This lower shell of a 32 g pocket quadcopter carries four folding arms, a slide-in battery and a camera; 200,000 a year are needed. From a datum on the ground midway between the pivots, y to the rear, the arms turn at x ±17.8, y ±19.5 on 3.8 mm eyes between z 16.2 and 19.2, whose 6.6 mm rims have 0.4 mm notches that face inboard at rest, and the upper frame meets this shell at z 16.2 and is screwed down on the pivots at z 19.8 with 1.4 x 5 mm screws. The battery case, 20 mm wide with its underside at z 4.85, enters at y 27.4 and pushes with 10 N on a 6 x 4 mm plug held at y -8.1, z 12; the camera's flange, 1.05 mm thick and 18.6 mm wide, stands at y -21.2, z 8.6, and a push on an open arm loads its pivot with 15 N. The arms swing from 86° toward the middle of the body to 24° (front) or 30° (rear) past straight out, and each brings two 0.5 mm motor leads, which enter the body under the frame at x ±11.8, y ±21.8. A video module over the floor at y -14.2 is cooled from below, and the top cover's two screws, at x ±5.5, y 24, are driven from below with the battery out.

One moulding has to be bearing, spring and battery bay, so I use ABS, which is stiff and tolerates small repeated bending. Walls are 1.05 to 1.1 mm.

Each pivot is a 3.6 mm post on a 5 mm shoulder. With 15 N at mid-eye, 1.5 mm above the shoulder, the post sees 22 N·mm / 4.5 mm³ = 5 MPa.

Beside each post stands a leaf 3 mm high, tapering from 1.2 to 0.9 mm, with a 0.6 mm radius tooth 8 mm from its root. Riding on the rim it bends 0.5 mm and presses with about 1.9 N; the root then sees 15 N·mm / 0.72 mm³ = 21 MPa, about 1 % strain. A window in the lug's floor lets the mould form the leaf's underside without a slide.

The plug's bulkhead runs from wall to wall and is blended into them and the floor, to spread the 10 N. Two rails guide the battery and widen toward the mouth. Four crush ribs grip the camera's flange.

The model, in CadQuery:

```python
"""Lower body."""

import math
import cadquery as cq

WALL = 0.95  # cover and frame
SMALL_WALL = 1.05
TUB_WALL = 1.1  # lower body
DRAFT = 1.0
PLAY = 0.1  # a side, between mouldings
BELLY, SEAM, RIM = 3.75, 16.2, 22.0  # underside; lower body to frame; frame to top cover
FLOOR = BELLY + TUB_WALL
NOSE, TAIL = -33.2, 31.6
BODY_FRONT, BAY_MOUTH = -31.9, 27.4
STATIONS = [(-34, 9.4), (-27, 11.2), (-20, 12.4), (-11, 13.1), (0, 13.4), (12, 13.2), (22, 12.6), (33, 11.4)]
OVERHANG = 0.15  # of the cover over the frame, at the seam
COVER_SCREWS = [(-5.5, 24.0), (5.5, 24.0)]
SCREW_L = 5.0
PILOT_D = 1.1
CLEAR_D = 1.6
DRIVER_D = 3.4
TIP_ROOM = 0.6
PIVOT_X, PIVOT_Y = 17.8, 19.5
FOLDED = 86
OPEN_FRONT, OPEN_REAR = -24, -30  # they bring the middle of the rotors back toward the centre of mass
LUG_R = 4.9
LUG_BOTTOM = 13.0
LUG_ROOT = 8.7
LUG_END_WALL, LUG_MID_WALL = 12, 40  # how far the two walls splay toward the body
LUG_EDGE = 1.4
LUG_SILL = 14.5
BLEND_FROM, BLEND_R, BLEND_TURN = 2.0, 4.0, 60  # where the end wall sweeps into the flank
POST_D, SHOULDER_D, POST_TOP, POST_CORE_D = 3.6, 5.0, 19.8, 2.6
END_PLAY = 0.1
PIVOT_SEAT = POST_TOP + WALL
TOOTH_R = 0.6
NOTCH_DEPTH = 0.35
PRELOAD = 0.25
OPEN_NOTCH, NOTCH_LEAD = 224, 2  # round the eye, from the beam
(LEAF_X, LEAF_ROOT), (LEAF_TIP_X, LEAF_TIP) = (-3.0, 7.0), (-3.5, -1.7)  # x and y in the lug
LEAF_T, LEAF_H, LEAF_Z = 1.2, 3.0, SEAM + PLAY
LEAF_TIP_T = 0.9  # the leaf tapers, so that its tip stays clear of the frame's side wall when the tooth rides on the rim
LEAF_COVE_R, LEAF_BACK_R, LEAF_FRONT_R = 1.5, 0.4, 0.3  # its root is rounded underneath and on both sides
LEAF_BLOCK = [(LEAF_X, LEAF_ROOT), (LEAF_X, 7.4), (-4.7, 8.8), (-5.7, 8.8), (-5.7, LEAF_ROOT)]
LEAF_FOOTING = [(-2.5, LEAF_ROOT), (-2.5, 7.5), (-4.7, 9.3), (-5.7, 9.3), (-5.7, LEAF_ROOT)]
LEAD_D = 0.5
LEAD_SLOT_Y = -2.3  # in the lug: the frame clamps the pair in this slot of the side wall
LEAD_GRIP = 0.1  # the slot squeezes the insulation by so much
ARM_W = 5.2
ARM_H = 3.0
ARM_TOP = SEAM + ARM_H
EYE_D = 6.6
CRUSH = 0.1
CAMERA_W = 13.4
CAMERA_BACK = -20.7
LENS_Z = 10.0
EAR_W = 16.0
EAR_H = 2.8
FLANGE_GRIP_X = 8.8
EAR_BOTTOM = LENS_Z - EAR_H / 2
CHIN_Z, CHIN_Y, CHIN_R, BELLY_R, TUMBLE = 13.6, -19.8, 8.0, 2.2, 2.5
BULKHEAD_Y, RIB_T = -8.1, 1.1
RAIL_TOP, RAIL_PLAY, RAIL_FLARE = 6.9, 0.15, (0.5, 6.0)  # the rails of the battery bay widen toward its mouth
GRIP_RIB_R = 0.3  # crush ribs for the camera and the battery plug
VIDEO_VENTS, BAY_VENTS = (14.0, 2, -12.8, 6.0, 1.5), (4.1, 4, 7.5, 24.0, 2.8)  # pitch, count, y, length, width
PACK_L = 38.0
CASE_W = 20.0
PACK_SPLIT = 12.0
CAP_FRONT = BAY_MOUTH
CAP_L = 4.0
PACK_FRONT = CAP_FRONT + CAP_L - PACK_L
SHROUD_FACE = (6.0, 4.0, 1.2)
CORNERS = {"front left": (1, -1), "front right": (-1, -1), "rear left": (1, 1), "rear right": (-1, 1)}
LEFT = ("front left", "rear left")


def tan(angle):
    return math.tan(math.radians(angle))


def polar(radius, angle):
    return cq.Vector(radius * math.cos(math.radians(angle)), radius * math.sin(math.radians(angle)), 0)


def pivot(corner):
    side, end = CORNERS[corner]
    return side * PIVOT_X, end * PIVOT_Y


def heading(corner, fold):
    """The direction of a corner's arm about z, from +x, at that angle of fold."""
    side, end = CORNERS[corner]
    return -end * fold if side > 0 else 180 + end * fold


def opened(corner):
    return OPEN_FRONT if "front" in corner else OPEN_REAR


def in_lug(corner, x, y):
    """A place in a corner's lug, from its pivot: x outward, y toward the middle of the body."""
    side, end = CORNERS[corner]
    return side * (PIVOT_X + x), end * (PIVOT_Y - y)


def tooth_angle(corner):
    """Where the detent's tooth stands round a pivot, so that one notch serves front and rear."""
    return OPEN_NOTCH - NOTCH_LEAD + opened(corner)


def level(z):
    return cq.Workplane("XY", origin=(0, 0, z))


def drafted(outline, height, lean):
    """The solid from a closed wire up or down to that height, whose sides lean outward by that angle."""
    far = outline.offset2D(abs(height) * tan(lean), "intersection")[0].moved(cq.Location(cq.Vector(0, 0, height)))
    return cq.Workplane(obj=cq.Solid.makeLoft([outline, far], True))


def plan(z, inset):
    """The body's outline from above, longer than the body."""
    left = [(half - inset, y) for y, half in STATIONS]
    right = [(-x, y) for x, y in reversed(left)]
    return level(z).spline(left).lineTo(*right[0]).spline(right[1:], includeCurrent=True).close().val()


def flanks(z0, z1, inset, lean):
    """The space between the side walls: inset at the seam, and leaning in upward by that angle."""
    outlines = [plan(z, OVERHANG + inset + (z - SEAM) * tan(lean)) for z in (z0, z1)]
    return cq.Workplane(obj=cq.Solid.makeLoft(outlines, True))


def span(front, back):
    """The space between two drafted end faces, from the seam down."""
    return level(SEAM).center(0, (front + back) / 2).rect(2 * PIVOT_X, back - front).extrude(-SEAM, taper=DRAFT)


def tub(inset):
    """The lower body as a solid: upright flanks, a flat belly and a chin that slopes up to the nose."""
    slope = (CHIN_Z - BELLY) / (CHIN_Y - BODY_FRONT)
    lift = inset * math.hypot(1, slope)
    knee = CHIN_Y + (lift - inset) / slope
    profile = (
        cq.Workplane("YZ", origin=(-PIVOT_X, 0, 0))
        .polyline([(NOSE - 3, BELLY + inset + slope * (knee - NOSE + 3)), (knee, BELLY + inset), (TAIL + 3, BELLY + inset),
                   (TAIL + 3, RIM + 1), (NOSE - 3, RIM + 1)])
        .close()
        .extrude(2 * PIVOT_X)
        .edges(cq.selectors.NearestToPointSelector((0, knee, BELLY + inset)))
        .fillet(CHIN_R - inset)
    )

    def along_belly(edge):
        centre = edge.Center()
        return abs(centre.x) > 5 and centre.z < SEAM and STATIONS[0][0] + 0.1 < centre.y < STATIONS[-1][0] - 0.1

    return (
        flanks(BELLY - 1, RIM, inset, -TUMBLE)
        .intersect(profile)
        .edges()
        .filter(along_belly)
        .fillet(BELLY_R - inset)
        .intersect(span(BODY_FRONT + inset, BAY_MOUTH))
    )


def lug_outline(z, inset):
    """The front left lug from above: round at the pivot, with two walls that splay toward the body."""
    radius = LUG_R - inset
    a, b = polar(radius, -90 - LUG_END_WALL), polar(radius, 90 - LUG_MID_WALL)
    centre = polar(LUG_R + BLEND_R, -90 - LUG_END_WALL) + polar(BLEND_FROM, 180 - LUG_END_WALL)
    start, middle, c = (centre + polar(BLEND_R + inset, 90 - LUG_END_WALL + turn) for turn in (0, BLEND_TURN / 2, BLEND_TURN))
    return (
        cq.Workplane("XY", origin=(PIVOT_X, -PIVOT_Y, z))
        .moveTo(c.x, c.y)
        .threePointArc((middle.x, middle.y), (start.x, start.y))
        .lineTo(a.x, a.y)
        .threePointArc((radius, 0), (b.x, b.y))
        .lineTo(-LUG_ROOT, b.y + (LUG_ROOT + b.x) * tan(LUG_MID_WALL))
        .lineTo(-LUG_ROOT, c.y - (LUG_ROOT + c.x) * tan(BLEND_TURN - LUG_END_WALL))
        .close()
        .val()
    )


def lugs(edge, inset):
    """The four lugs as solids, from the seam down, with drafted sides."""
    depth = SEAM - LUG_BOTTOM - inset
    outlines = [lug_outline(SEAM, inset), lug_outline(SEAM - depth, inset + depth * tan(DRAFT))]
    return (
        cq.Workplane(obj=cq.Solid.makeLoft(outlines, True))
        .faces("<Z")
        .edges("not <X")
        .fillet(edge - inset)
        .mirror("XZ", union=True)
        .mirror("YZ", union=True)
    )


def swing_room():
    """What the four arms sweep in their lugs. Above the seam, in the frame, its two sides are their stops."""
    room = level(LUG_SILL)
    for corner in LEFT:
        first, last = (heading(corner, fold) for fold in (opened(corner), FOLDED))
        middle = (first + last) / 2
        apex = cq.Vector(*pivot(corner), 0) + polar(-ARM_W / 2 / math.sin(math.radians(abs(last - first) / 2)), middle)
        points = [apex + polar(reach, angle) for reach, angle in ((0, 0), (11, min(first, last)), (13, middle), (11, max(first, last)))]
        room = room.polyline([(p.x, p.y) for p in points]).close()
    return room.extrude(ARM_TOP + END_PLAY - LUG_SILL).mirror("YZ", union=True)


def pin(radius, height, point):
    """An upright pin, with a point of that length on top."""
    return (
        cq.Workplane("XZ")
        .polyline([(0, 0), (radius, 0), (radius, height), (radius / 4, height + point), (0, height + point)])
        .close()
        .revolve(360, (0, 0, 0), (0, 1, 0))
    )


def crush_rib(height):
    """An upright rib, pointed at the top, which gives way to what is pressed past it."""
    return pin(GRIP_RIB_R, height, 1)


def leaf_windows():
    """The windows in the lugs' floors, through which the undersides of the detents' leaves are moulded."""
    leaf, tooth, tip = LEAF_X + PLAY / 2, PLAY - SHOULDER_D / 2, LEAF_TIP - PLAY
    points = [(-LUG_ROOT, tip), (tooth, tip), (tooth, 0.3), (leaf, 1.5), (leaf, LEAF_ROOT), (-LUG_ROOT, LEAF_ROOT)]
    outline = level(LEAF_Z).polyline([in_lug("front left", x, y) for x, y in points]).close().val()
    return (
        drafted(outline, LUG_BOTTOM - 0.5 - LEAF_Z, DRAFT)
        .faces(">Z")
        .edges(">Y")
        .fillet(LEAF_COVE_R)
        .mirror("XZ", union=True)
        .mirror("YZ", union=True)
        .cut(flanks(LUG_BOTTOM - 1, RIM, -PLAY / 2, -TUMBLE))
    )


def detent_leaves():
    """The leaves with their root blocks, down to the lugs' floors: the windows cut their undersides."""
    leaf = [(LEAF_X - LEAF_T, LEAF_ROOT), (LEAF_TIP_X - LEAF_TIP_T, LEAF_TIP), (LEAF_TIP_X, LEAF_TIP)]
    top = LEAF_Z + LEAF_H
    outline = level(top).polyline([in_lug("front left", x, y) for x, y in LEAF_BLOCK + leaf]).close()
    back = outline.vertices(cq.selectors.NearestToPointSelector((*in_lug("front left", *leaf[0]), top)))
    leaves = drafted(outline.val().fillet2D(LEAF_BACK_R, back.vals()), LUG_BOTTOM + WALL - top, DRAFT * 0.6)
    # Below the seam, each root block fills the corner between the side wall and the lug's wall
    depth = LUG_BOTTOM + LUG_EDGE - SEAM - 0.6
    footing = (
        level(SEAM)
        .polyline([in_lug("front left", x, y) for x, y in LEAF_FOOTING])
        .close()
        .extrude(depth)
        .cut(level(SEAM).center(*in_lug("front left", LEAF_X + LEAF_FRONT_R, LEAF_ROOT)).circle(LEAF_FRONT_R).extrude(depth))
    )
    leaves = leaves.union(footing).mirror("XZ", union=True)
    # Round teeth, with a lead-in for the eye
    for corner in LEFT:
        centre = polar(EYE_D / 2 - NOTCH_DEPTH - PRELOAD + TOOTH_R, tooth_angle(corner))
        leaves = leaves.union(pin(TOOTH_R, LEAF_H - 0.7, 0.6).translate((*in_lug(corner, centre.x, centre.y), LEAF_Z)))
    return leaves.mirror("YZ", union=True)


def make_ribs(flange_y, rib):
    # Two pairs of ribs that take the camera's flange, and its seats between them
    ribs = level(EAR_BOTTOM).center(0, flange_y).rarray(EAR_W, 1, 2, 1).rect(RIB_T, 2 * WALL).extrude(-EAR_BOTTOM)
    for way in (-1, 1):
        outline = level(SEAM - 2).center(0, flange_y + way * (RIB_T + 1.5 * PLAY)).rect(2 * PIVOT_X, RIB_T).val()
        ribs = ribs.union(drafted(outline, -SEAM, rib))
    ribs = ribs.cut(drafted(level(BELLY - 1).center(0, flange_y).rect(CAMERA_W + 2 * PLAY, 8).val(), SEAM, rib))
    # The bulkhead runs from wall to wall, and takes the pack's push and pull; the battery plug fits its slot one way up only
    ribs = ribs.union(drafted(level(SEAM - 1).center(0, BULKHEAD_Y).rect(2 * PIVOT_X, RIB_T).val(), -SEAM, rib))
    half, low, bevel = SHROUD_FACE[0] / 2 + PLAY, -SHROUD_FACE[1] / 2, SHROUD_FACE[2]
    side = [(half - bevel, low), (half, low + bevel), (half + 0.05, 2), (half + 0.6, SEAM - PACK_SPLIT)]
    ribs = ribs.cut(
        cq.Workplane("XZ", origin=(0, BULKHEAD_Y + RIB_T, PACK_SPLIT))
        .polyline(side + [(-x, z) for x, z in reversed(side)])
        .close()
        .extrude(2 * RIB_T)
    )
    for way in (-1, 1):
        place = (way * (SHROUD_FACE[0] / 2 - CRUSH + GRIP_RIB_R), BULKHEAD_Y, PACK_SPLIT + low + bevel / 2)
        ribs = ribs.union(crush_rib(2.4).translate(place))
    # Two rails guide the pack from the mouth to the plug
    rail, (wider, flare) = CASE_W / 2 + RAIL_PLAY, RAIL_FLARE
    outline = (
        level(RAIL_TOP)
        .polyline([(rail, PACK_FRONT + 2), (PIVOT_X, PACK_FRONT + 2), (PIVOT_X, BAY_MOUTH), (rail + wider, BAY_MOUTH), (rail, BAY_MOUTH - flare)])
        .close()
        .val()
    )
    ribs = ribs.union(drafted(outline, -RAIL_TOP, rib).mirror("YZ", union=True))
    return ribs.intersect(tub(WALL / 2))


def make_lower_body():
    pivots = [pivot(corner) for corner in CORNERS]
    flange_y, rib = CAMERA_BACK - SMALL_WALL / 2, DRAFT * 0.6
    body = tub(0).union(lugs(LUG_EDGE, 0)).cut(tub(TUB_WALL))
    # A well in each lug holds the slack of the motor's leads; the side wall shuts it off from the bay, but for their slot
    body = body.cut(lugs(LUG_EDGE, SMALL_WALL).cut(flanks(LUG_BOTTOM, RIM, -PLAY, DRAFT)))
    body = body.cut(
        level(SEAM)
        .pushPoints([in_lug(corner, -6, LEAD_SLOT_Y) for corner in CORNERS])
        .rect(3, 2 * LEAD_D + PLAY)
        .extrude(LEAD_GRIP - LEAD_D)
    )
    body = body.cut(swing_room()).union(make_ribs(flange_y, rib))

    # The bulkhead is blended into the floor and the side walls
    def round_bulkhead(edge):
        centre = edge.Center()
        return abs(centre.y - BULKHEAD_Y) < RIB_T and (
            centre.z < FLOOR + PLAY or (abs(centre.x) > CASE_W / 2 and centre.z < PACK_SPLIT)
        )

    body = body.edges().filter(round_bulkhead).fillet(RIB_T / 2)
    # The camera's notch in the chin, wider where its ears pass
    for width, bottom, back in ((CAMERA_W, BELLY - 1, CAMERA_BACK + PLAY), (EAR_W, EAR_BOTTOM, flange_y)):
        outline = level(bottom).center(0, (NOSE + back) / 2).rect(width + 4 * PLAY, back - NOSE).val()
        body = body.cut(drafted(outline, SEAM, rib))
    # Four crush ribs grip the camera's flange
    for x in (-FLANGE_GRIP_X, FLANGE_GRIP_X):
        for way in (-1, 1):
            y = flange_y + way * (SMALL_WALL / 2 + GRIP_RIB_R - CRUSH)
            body = body.union(crush_rib(4.4).translate((x, y, EAR_BOTTOM)))
    # Pivot posts on their shoulders, cored from below
    for x, y in pivots:
        shoulder = cq.Solid.makeCone(SHOULDER_D / 2 + 0.03, SHOULDER_D / 2 - 0.03, SEAM - LUG_BOTTOM - WALL, cq.Vector(x, y, LUG_BOTTOM + WALL))
        post = cq.Solid.makeCone(POST_D / 2 + 0.02, POST_D / 2 - 0.02, POST_TOP - SEAM, cq.Vector(x, y, SEAM))
        body = body.union(shoulder).union(post)
    body = body.edges(">Z").chamfer(0.2)
    for x, y in pivots:
        core_h = PIVOT_SEAT - SCREW_L - TIP_ROOM - SMALL_WALL - LUG_BOTTOM
        body = body.cut(cq.Solid.makeCone(POST_CORE_D / 2, POST_CORE_D / 2 - 0.2, core_h, cq.Vector(x, y, LUG_BOTTOM)))
    body = body.copyWorkplane(level(POST_TOP)).pushPoints(pivots).cskHole(PILOT_D, CLEAR_D, 82, SCREW_L - WALL + TIP_ROOM)
    body = body.union(detent_leaves()).cut(leaf_windows())
    # Vents under the video module and the pack; a notch lets a fingernail at the pack's cap, and a driver at the cover's screws
    for pitch, count, y, length, width in (VIDEO_VENTS, BAY_VENTS):
        body = body.cut(level(BELLY - 1).center(0, y).rarray(pitch, 1, count, 1).slot2D(length, width, 90).extrude(TUB_WALL + 2))
    x, y = COVER_SCREWS[-1]
    notch = (
        level(BELLY - 1)
        .center(0, y + DRIVER_D)
        .rect(2 * x + DRIVER_D, 3 * DRIVER_D)
        .extrude(TUB_WALL + 2)
        .edges("|Z")
        .fillet(DRIVER_D / 2)
    )
    return body.cut(notch)


result = make_lower_body()
```
